A humanoid's head, about 1.7 kg, turns on a gearhead whose output face must stand 126 mm above the chest's top plate; that plate holds the support with four M4 screws from below, 30 mm either side of the neck's axis and 12 mm ahead of and behind it. The gearhead is 28 mm long, with a 45 mm square flange, a 34 mm spigot and four M3 screws on a 52 mm circle; its motor hangs 8 mm below the flange on a 16 mm spigot and three M3 screws on 22 mm, in a 47.6 mm square housing that reaches 35 mm further down and is tapped for the gearhead's four screws, which pass through the support. Yaw torque peaks at 11 N m, a grille is screwed on 23.5 mm ahead of the axis with two M3 screws 63 mm apart and 68 mm up, and two supports a year are needed.

The motor has to hang in the open under the gearhead, so the tower is a gate: two legs and an 8 mm top, 98 mm high and 47 mm deep. It is milled from one block of 6061-T6, with the opening cut straight through from the front. Leads can then leave at the back.

The 34 mm and 16 mm seats are bored from above in one set-up, which keeps motor and gearhead in line.

The opening is 56 mm wide at the motor, 4 mm clear of its housing on each side. At the foot it narrows to 51 mm, so the legs are 9.5 mm thick there and have at least 2.5 mm of metal beside each M4 thread.

Yaw torque loads the legs along their 47 mm depth. At 11 N m each sees 182 N, or about 5 MPa, so threads and clearances set the sizes. The outer corners at the top are cut off at a slant.

CAD program (CadQuery, mm):

```python
"""Neck tower. The origin is the robot's waist centre, with -y to the front: the top of the chest's plate lies at z = 228, and the neck's axis at x = 0, y = 8."""

import cadquery as cq

NECK_Z = 390  # head pitch axis over the waist centre
PITCH = {3: 0.5, 4: 0.7}
CLEAR = {3: 3.4}


def both(*half):
    """The corners of one half, and their mirror images about u = 0."""
    return [*half, *((-u, v) for u, v in half[::-1])]


def tapped(places, d, depth):
    """Blind tapped holes, with the tap drill's run-out under the thread; depth is the screw's reach below the face."""
    pitch = PITCH[d]
    end = depth + 1.6 * pitch
    thread = places.circle(d / 2).extrude(-end)
    core = places.circle((d - pitch) / 2).extrude(-end - 2 * pitch)
    return thread.union(core)


RACK_Z, RACK_T = 228, 8  # top of the plate that carries the neck
NECK_Y = 8  # the neck's axis, behind the waist centre
GEARHEAD_L = 28
MOUNT_T, MOUNT_W = 8, 47
MOTOR_SPIGOT, GEARHEAD_SPIGOT, SPIGOT_SEAT = 16, 34, 1.5  # their seats in the plate are bored in one set-up
NECK_FOOT = 36  # the neck's hub, under the pitch axis
GUARD_T = 3  # the grille before the neck's motor

top, half = NECK_Z - NECK_FOOT - GEARHEAD_L, MOUNT_W / 2
back = (0, NECK_Y + half, 0)

tower = (
    cq.Workplane("XZ", origin=back)
    .polyline(both((35, RACK_Z), (35, top - 6), (half + 6, top)))
    .close()
    .extrude(MOUNT_W)
    .edges("|Y")
    .filter(lambda e: abs(e.Center().z - (top - 6)) < 0.1)
    .fillet(6)
)
opening = (
    cq.Workplane("XZ", origin=back)
    .polyline(both((25.5, RACK_Z), (25.5, top - 60), (28, top - 50), (28, top - MOUNT_T)))
    .close()
    .extrude(MOUNT_W)
    .edges("|Y")
    .filter(lambda e: top - 61 < e.Center().z < top - 49)
    .fillet(20)
    .edges("|Y and >Z")
    .fillet(3.2)
)
tower = tower.cut(opening)

# The holes of a plate that carries a gearhead and its motor
tower = (
    tower.copyWorkplane(cq.Workplane("XY", origin=(0, NECK_Y, top)))
    .cboreHole(MOTOR_SPIGOT, GEARHEAD_SPIGOT, SPIGOT_SEAT, MOUNT_T)
    .polarArray(52 / 2, 45, 360, 4)
    .hole(CLEAR[3], MOUNT_T)
    .polarArray(22 / 2, -90, 360, 3)
    .hole(CLEAR[3], MOUNT_T)
)

# Tapped holes for the tower's own screws and the guard's
tower_screws = cq.Workplane("YX", origin=(0, NECK_Y, RACK_Z)).rarray(24, 60, 2, 2)
guard_screws = cq.Workplane("XZ", origin=(0, NECK_Y - half, top - 22)).pushPoints([(-31.5, -8), (31.5, -8)])
tower = tower.cut(tapped(tower_screws, 4, 14 - RACK_T)).cut(tapped(guard_screws, 3, 8 - GUARD_T))

result = tower
```
